A buffer has to stay put on a tensioned 3 mm wire rope when a lander drops on it. The buffer's collar has half a grip; this part is the loose other half.

Datum: the rope's axis, and a shoulder on the collar that faces along it.

- The collar offers a flat 0.3 mm behind the rope's axis, with a half-round groove for the rope. It runs 23 mm from the shoulder and belongs to a stub 22 mm across.
- In the flat are four M4 threads, 9.5 mm deep, 5 mm either side of the axis and 5.5 and 17.5 mm from the shoulder.
- The two halves together must hold 2.2 kN along the rope, directed at the shoulder.
- They must not meet before the rope is gripped.
- A fitter opens the grip with a hexagon key, and the rope is used again.
- Steam is present. Sixteen are made a year.

At 0.15 friction on two faces, 2.2 kN asks for 7.3 kN of squeeze. Four M4 screws at 2.5 kN give 10 kN, so the grip holds 3 kN.

I turn the jaw as a whole 22 mm round with a 3 mm hole down the middle, then face half of it away. That makes the rope's groove with a drill, without a ball cutter. The cut goes 0.3 mm past the centre, so 0.6 mm stays open between the halves and all the force reaches the rope. The jaw is 23 mm long and its end bears on the shoulder.

Each screw has a 4.5 mm hole with a 7.5 mm flat counterbore, sunk from the back to 4.5 mm from the axis. That gives the heads a flat seat on a round back, with 4.2 mm of metal under them. An M4 x 12 screw then has 7.2 mm of thread in the collar. Aluminium 6061 doesn't rust in steam and is softer than the rope's wires, so it beds onto them.

CAD program (CadQuery, mm):

```python
"""Clamp jaw. The rope's axis is z, and the end that bears on the collar's shoulder is the upper one, at z = -9."""

import cadquery as cq

ROPE_D = 3
COLLAR_T = 6
STUB_D = 22
STUB_L = 26
CLAMP_L, CLAMP_GAP, CLAMP_SEAT, CLAMP_COUNTERBORE = 23, 0.6, 4.5, 7.5  # the jaw is the loose half of the stub, and four screws draw it onto the rope
CLAMP_SCREW_Y, CLAMP_PITCH = 5, 12

STUB_END = -COLLAR_T - STUB_L
CLAMP_SCREWS = [(a * CLAMP_SCREW_Y, STUB_END + (CLAMP_L + b * CLAMP_PITCH) / 2) for a in (-1, 1) for b in (-1, 1)]

stub = (
    cq.Workplane("XY", origin=(0, 0, STUB_END))
    .circle(STUB_D / 2)
    .extrude(CLAMP_L)
    .faces("<Z")
    .edges()
    .chamfer(1)
    .faces("<Z")
    .workplane()
    .hole(ROPE_D)
)

half = cq.Workplane("XY", origin=(CLAMP_GAP / 2, 0, STUB_END)).box(
    STUB_D, 2 * STUB_D, CLAMP_L, centered=(False, True, False)
)

result = (
    stub.intersect(half)
    .copyWorkplane(cq.Workplane("YZ", origin=(STUB_D / 2, 0, 0)))
    .pushPoints(CLAMP_SCREWS)
    .cboreHole(4.5, CLAMP_COUNTERBORE, STUB_D / 2 - CLAMP_SEAT)
)
```
